A finger grip is needed for the small hand lever of a compressor valve, used outdoors with oily gloves. It goes on an aluminium shaft that is 8 mm across at 8.3 mm from the lever's pivot, tapers by 0.02 mm per mm, and ends 17 mm from the pivot. Those are its sizes before knurling, which adds 0.3 mm to the diameter under the grip. The grip must stay on without a screw or adhesive. Nothing may reach closer to the pivot than 8.2 mm, where the lever folds past a hexagonal screw head. The finger pushes with up to 25 N, mostly sideways. We make 30,000 valves a year, with one grip on each.

At this quantity a small mould pays, and PA6 is tough enough to be pressed over metal. The bore follows the shaft's taper, 0.08 mm smaller than the plain shaft all along its 8.7 mm, and closes 2.6 mm below the top, so the shaft's end is covered. Over the knurl's crests the interference is 0.38 mm, and they bite into the PA6 and hold the grip.

The grip widens from an 11.5 mm neck, with 1.8 mm of wall round the shaft, to a 19 mm rim that a gloved finger can hook behind. A 2 mm cove joins the two, and the rim's edges are rounded by 1.4 mm.

The widest line lies halfway up the rim, 9.3 mm from the open end. The mould parts there, and 2° of draft on both sides of it means that nothing is undercut. The grip starts 8.3 mm from the pivot, just outside the screw head.

The model, in FreeCAD:

```python
"""Knob. z = 0 is its open end, 8.3 mm from the lever's pivot, and +z points away from the pivot."""

from math import radians, tan
import FreeCAD as App
import Part
from FreeCAD import Vector

TOGGLE_D = 8
TOGGLE_ARM = 17
KNOB_AT, KNOB_H, KNOB_D, KNOB_RIM, KNOB_NECK, KNOB_ROUND, KNOB_COVE, KNOB_DRAFT = 8.3, 11.3, 19, 4, 11.5, 1.4, 2, 2
KNOB_GRIP, SEAT_TAPER = 0.08, 0.02  # interference before knurling, which adds 0.3; the taper of both


def turned(*points):
    """A round feature from half its section: (diameter, place along the axis), closed on the axis."""
    ends = [(0, points[-1][1]), (0, points[0][1]), points[0]]
    outline = Part.makePolygon([Vector(d / 2, 0, z) for d, z in (*points, *ends)])
    return Part.Face(outline).revolve(Vector(0, 0, 0), Vector(0, 0, 1), 360)


def circles(shape, *heights):
    """The circular edges of a round feature at the given places along the axis."""
    return [
        e for e in shape.Edges
        if isinstance(e.Curve, Part.Circle) and any(abs(e.Curve.Center.z - z) < 1e-4 for z in heights)
    ]


under, depth, slope = KNOB_H - KNOB_RIM, TOGGLE_ARM - KNOB_AT, tan(radians(KNOB_DRAFT))
rim = KNOB_D - KNOB_RIM * slope
neck_top = under - KNOB_RIM / 4
knob = turned(
    (KNOB_NECK, 0),
    (KNOB_NECK + 2 * under * slope, neck_top),
    (rim, under),
    (KNOB_D, under + KNOB_RIM / 2),
    (rim, KNOB_H),
)
knob = knob.makeFillet(KNOB_ROUND, circles(knob, under, KNOB_H))
knob = knob.makeFillet(KNOB_COVE, circles(knob, neck_top))

seat = turned(
    (TOGGLE_D - KNOB_GRIP, 0),
    (TOGGLE_D - KNOB_GRIP - depth * SEAT_TAPER, depth),
)

result = knob.cut(seat)
Part.show(result)
```
